This link carries a gripper's fingertip and stops it from curling too far. It swings on a body pin at x = 0 and holds the tip carrier on a pin at x = 55; both pins are 3.96 mm. Widths are from the mid-plane.

- **At x = 0:** two cranks reach out to ±19.8 mm; stay outside them. Between them stands the gripper's body, out to ±14 mm; as the link swings, it reaches to x = 30. Beyond ±14 mm, and out to ±25.4, the body comes within 6.3 mm of this pin's axis.
- **At x = 55:** the carrier is 17.5 mm wide. Another link's eyes, 11 mm across, lie 12 mm from this pin, at ±9 to ±14.6.
- **Carrier's swing:** its bar, 10.5 mm wide, leaves the pin on the −y side at 61° (jaws shut) to 125° from the line back to x = 0.
- **Stop:** at 125° a flat on the carrier comes square to the link, 5.25 mm short of the pin. It reaches to y = 4.5.

One finger alone can press on the stop with 10 N m about the carrier's pin. 2,000 a year.

The two ends need different widths, so the link is a cranked fork: cheeks at 20.0 to 25.4 mm outside the cranks, drawn in to 9 to 14.6 mm at the carrier. A web at x = 35 to 42, clear of the body, ties them together.

The stop grows from that web as a tongue, 5 mm wide, between the cheeks. It ends at x = 49.75, where the carrier's flat lands.

With the jaws shut, the carrier's bar leans back and its edge reaches x = 46.4 at the link's side. So the tongue is stepped: beyond x = 46 only its part above y = 2 remains.

That leaves a contact about 2.5 mm high. 10 N m at a lever of 3.2 mm is 3.1 kN, and 3,100 / (5 × 2.5) = 250 MPa. With bending, the stepped section sees about 300 MPa. This calls for 7075-T6, which yields near 500.

It is milled from plate on both sides, first from that of the step, and the 11 mm eyes are reamed in line.

The part in CadQuery (millimetres):

```python
"""Inner link. A cranked fork: wide over the cranks, narrow at the carrier. A tongue between its cheeks stops the carrier's curl"""

import cadquery as cq

CROWN = 25.4
INNER_L = 55
EYE_R = 5.5
PIN_D = 4
INNER_W, CARRIER_R = 9.5, EYE_R - 0.25
TONGUE_ROOT, TONGUE_Z, TONGUE_STEP = 42, 2.5, (INNER_L - 9, 2)  # the tongue's root and half width, and the corner of the step in which the carrier swings
CHEEK = (9, 14.6)
CRANK_Z = 14.8
CRANK_T = 5
FORK = (CRANK_Z + CRANK_T + 0.2, CROWN)


def outline(points, depth):
    """A polygon in XZ, extruded to depth about the middle; a third number rounds that corner."""
    body = cq.Workplane("XZ", origin=(0, depth / 2, 0)).polyline([p[:2] for p in points]).close().extrude(depth)
    for x, z, radius in (p for p in points if len(p) == 3):
        body = body.edges("|Y").edges(cq.selectors.NearestToPointSelector((x, 0, z))).fillet(radius)
    return body


def link(length, width, height):
    """A bar with an eye at each end."""
    ends = [(0, 0), (length, 0)]
    eyes = cq.Workplane("XY", origin=(0, 0, -height / 2)).pushPoints(ends).circle(EYE_R).extrude(height)
    return (
        cq.Workplane("XY")
        .box(length, width, height, centered=(False, True, True))
        .union(eyes)
        .edges("|Z")
        .filter(lambda e: abs(e.Center().y) > 1)
        .fillet(6)
        .faces(">Z")
        .workplane(origin=(0, 0, 0))
        .pushPoints(ends)
        .hole(PIN_D)
    )


half = [(35, CHEEK[1] + 0.2, 3.2), (27, CHEEK[1] + 0.2, 4), (19, FORK[0], 4), (-10, FORK[0]), (-10, FORK[1]), (21, FORK[1], 4), (34, CHEEK[1] + 4, 4), (38, CHEEK[1] + 4, 3), (44, CHEEK[1], 4),
        (INNER_L + 10, CHEEK[1]), (INNER_L + 10, CHEEK[0]), (TONGUE_ROOT, CHEEK[0], 3.2), (TONGUE_ROOT, TONGUE_Z, 3.2), (INNER_L - CARRIER_R, TONGUE_Z)]
step = (
    cq.Workplane("XY")
    .box(INNER_W, INNER_W, CHEEK[0], centered=(False, False, True))
    .translate((TONGUE_STEP[0], TONGUE_STEP[1] - INNER_W, 0))
)

result = (
    link(INNER_L, INNER_W, 2 * FORK[1])
    .intersect(outline(half + [(p[0], -p[1], *p[2:]) for p in reversed(half)], 20))
    .cut(step)
)
```
